Two free-running rollers carry the tail of a toy robot. Each needs an axle that turns with it in the plastic base.

All distances run outward from the inner face of the inner bearing.
- Two moulded bearings with a bore of 2.1 mm: the inner one from 0 to 3, the outer one ending at 7.6.
- The roller, of polypropylene, is pressed on from outside. Its hub begins at 8.0, and its bore of 1.92 mm ends blind at 14.6. The middle of its tread lies at 11.8.
- The axle goes in from the inner side, where there is free room.
- A child pressing on the robot's head puts up to 35 N upward on the tread.
- The roller must not pull out of the base.
- Quantity: 200,000 a year.

The load hangs outside the bearings, so bending decides. At the outer bearing's edge it is 35 × (11.8 - 7.6) = 147 N mm. On a 2 mm pin, with a section modulus of 0.785 mm³, that makes 187 MPa, which cold-drawn low-carbon steel carries.

A head on the inner end keeps the pin in the base, and the press fit has to keep the roller on the pin. The head is 3 mm across, against a bore of 2.1, and 0.8 thick. At 200,000 a year, heading it from wire in one blow wastes no steel and needs no separate clip.

Under the head the pin is 14.7 mm long. It reaches the floor of the roller's bore with 0.1 mm of play left at the head, so pressing the roller home can't clamp the bearings. The shank is 0.08 mm larger than the hub's bore, for the press fit. A 0.25 mm chamfer on the tip leads it in.

A plain shank wouldn't hold the roller for good. Polypropylene relaxes to a modulus of some 250 MPa, so the fit's strain of 4% leaves 250 × 0.04 / 1.77 = 5.65 MPa on the pin; the 1.77 allows for a hub 5.2 mm across. On 6 mm of length, or 38 mm², and with a friction of 0.25, that holds 54 N, and a child can pull with 70 N. So the pin's last 6 mm have a cross knurl, 2.06 to 2.08 mm over the crests, which still passes through the bearings. It has rings 0.3 mm apart, and 12 grooves along the pin, which make it turn with the roller.

To come off, the plastic has to climb the rings' flanks, which rise 0.07 mm in 0.15, a slope of 0.47. With that, the friction of 0.25 acts like (0.25 + 0.47) / (1 - 0.25 × 0.47) = 0.82, and the same pressure holds 5.65 × 38 × 0.82 = 176 N, two and a half times the pull.

The knurl is rolled on after heading. It begins 1 mm outside the outer bearing, so both bearings run on the plain shank. Bending is lower there too: 35 × (11.8 - 8.6) = 112 N mm, or 159 MPa on the knurl's root of 1.93 mm.

The model, in CadQuery:

```python
"""Roller pin. The head's underside is z = 0, 0.1 mm inward of the inner bearing's face; the shank runs toward -z, which is outward in the base."""

import cadquery as cq

ROLLER_PIN_X, ROLLER_PIN_HEAD = (23.3, 38), (3, 0.8)
SHAFT_D = 2
SHAFT_END = 0.25
KNURL_D, KNURL_ROOT_D, KNURL_L = 2.07, 1.93, 6  # over the crests (2.06 to 2.08) it passes through the bearings, whose bore is 2.1
KNURL_PITCH, KNURL_GROOVES = 0.3, 12  # rings hold the roller against a pull, grooves along the pin turn it with the roller

head = ROLLER_PIN_HEAD
length = ROLLER_PIN_X[1] - ROLLER_PIN_X[0]

# The shank's profile (radius, height), from its tip through the knurl's rings to the head
r, crest, root = SHAFT_D / 2, KNURL_D / 2, KNURL_ROOT_D / 2
count = int((KNURL_L - SHAFT_END) / KNURL_PITCH)
rings = [p for z in (SHAFT_END - length + k * KNURL_PITCH for k in range(count)) for p in ((crest, z), (root, z + KNURL_PITCH / 2))]
shank = [(0, -length), (crest - SHAFT_END, -length), *rings, (r, KNURL_L - length), (r, 0), (0, 0)]

# The grooves along the pin, which notch the rings and end over the last one's root
floor = r - 0.02
grooves = (
    cq.Workplane("XY", origin=(0, 0, -length))
    .polarArray(floor + 0.1, 180 / KNURL_GROOVES, 360, KNURL_GROOVES)
    .polygon(4, 0.2)
    .extrude(SHAFT_END + (count - 0.5) * KNURL_PITCH)
)

d, high = head
pin_head = (
    cq.Workplane("XY")
    .circle(d / 2)
    .extrude(high)
    .edges("<Z")
    .fillet(0.2)
    .edges(">Z")
    .fillet(0.4)
)

shaft = (
    cq.Workplane("XZ")
    .polyline(shank)
    .close()
    .revolve(360, (0, 0), (0, 1))
    .cut(grooves)
    .union(pin_head)
)

result = shaft
```
